Above a tug's face, two cameras sit in an upright panel set back under the hood, and they need shelter from sun and rain. With x aft and z above ground, that panel's front is at x -1040, and a shelf below it has its top at z 1260; the hood's roof has its underside at z 1528, and the hood's front edge runs on each side from x -1058, y 422, z 1258 up to x -1120, y 208, z 1528. The camera lenses, at x -1045, y ±200, z 1333, need a free view to 60° off their axis upward and sideways; the shelter must stay with the panel when the hood is lifted off, and 50 are needed a year.

Since the hood comes off and the cameras stay, the shelter is welded to the camera panel and only nests under the hood, 0.5 mm below its roof.

Three flats do it: a top 86 mm deep and two sides that slope down to the shelf, where they are 24 mm deep. That is 2 mm DC01, laser-cut, with two bends. The two folds make it stiff enough to need no ribs.

The mouth is wider than the back, 412 against 384 mm at the top, so the sides open away from the lenses. The tightest line of sight passes the sloping edge at about 65° from a camera's axis, and the top edge at 67°, so neither enters the 60° view. The mouth stands 6 mm ahead of the hood's edge. The cut edges are brushed before coating.

The part in CadQuery (millimetres):

```python
"""Visor."""

import math
import cadquery as cq

SKIN = 2
SIDE_Y = 422
RAKE = 5
CHIN_X, CHIN_Z = -1118, 862  # the lower front corner of the hood's side
SHOULDER = (25, 400)
ROOF_Z = 1528
BROW = (-1120, 208, ROOF_Z)
BROW_X, VISOR_OUT = -1040, 6


def polar(r, degrees):
    return r * math.cos(math.radians(degrees)), r * math.sin(math.radians(degrees))


def flipped(point):
    return cq.Vector(point.x, -point.y, point.z)


def rim_of(corner_list):
    return list(zip(corner_list, corner_list[1:] + corner_list[:1]))


def normal_of(facet):
    return (facet[1] - facet[0]).cross(facet[2] - facet[1]).normalized()


def set_back(facet, backs):
    """The facet with each edge moved inward to where its bend begins."""
    n, ways = normal_of(facet), [(b - a).normalized() for a, b in rim_of(facet)]
    return [
        p + (ways[k] * backs[k - 1] - ways[k - 1] * backs[k]) * (1 / ways[k - 1].cross(ways[k]).dot(n))
        for k, p in enumerate(facet)
    ]


def plate(flat, t):
    outline = cq.Wire.makePolygon(flat, close=True)
    return cq.Workplane(obj=cq.Solid.extrudeLinear(outline, [], normal_of(flat) * t))


def on_side(u, v, y=SIDE_Y):
    c, s = polar(1, RAKE)
    return CHIN_X + u * c + v * s, y, CHIN_Z - u * s + v * c


SILL = on_side(*SHOULDER)
VISOR_FOOT, VISOR_HEAD, VISOR_THROAT = (SIDE_Y - 6, SILL[2] + SKIN + 0.5), (BROW[1] - 2, ROOF_Z - SKIN - 0.5), 192


def visor_corners():
    """The visor's right half: foot and head at its mouth, then head and foot at the camera panel."""
    foot, head = cq.Vector(SILL[0] - VISOR_OUT, *VISOR_FOOT), cq.Vector(BROW[0] - VISOR_OUT, *VISOR_HEAD)
    throat = cq.Vector(BROW_X, VISOR_THROAT, VISOR_HEAD[1])
    return foot, head, throat, foot + (throat - head) * ((BROW_X - foot.x) / (BROW_X - head.x))


right = list(visor_corners())
top = [flipped(right[1]), flipped(right[2]), right[2], right[1]]

# the bends have an inside radius of one sheet thickness
n1, n2 = normal_of(top), normal_of(right)
angle = n1.getAngle(n2)
back = SKIN * math.tan(angle / 2)
top_flat = set_back(top, [back, 0, back, 0])
right_flat = set_back(right, [0, back, 0, 0])

# each bend runs only where both of its flats reach
a, b = top_flat[2], top_flat[3]
c, d = right_flat[1], right_flat[2]
way = (b - a).normalized()
start = a + way * max((d - a).dot(way), 0)
end = b + way * min((c - b).dot(way), 0)
bend = (
    cq.Workplane(cq.Plane(origin=start, xDir=way, normal=way.cross(n1)))
    .rect((end - start).Length, SKIN, centered=False)
    .revolve(math.degrees(angle), (0, -SKIN), (1, -SKIN))
)

side = plate(right_flat, SKIN).union(bend)
visor = plate(top_flat, SKIN).union(side).union(side.mirror("XZ"))

result = visor
```
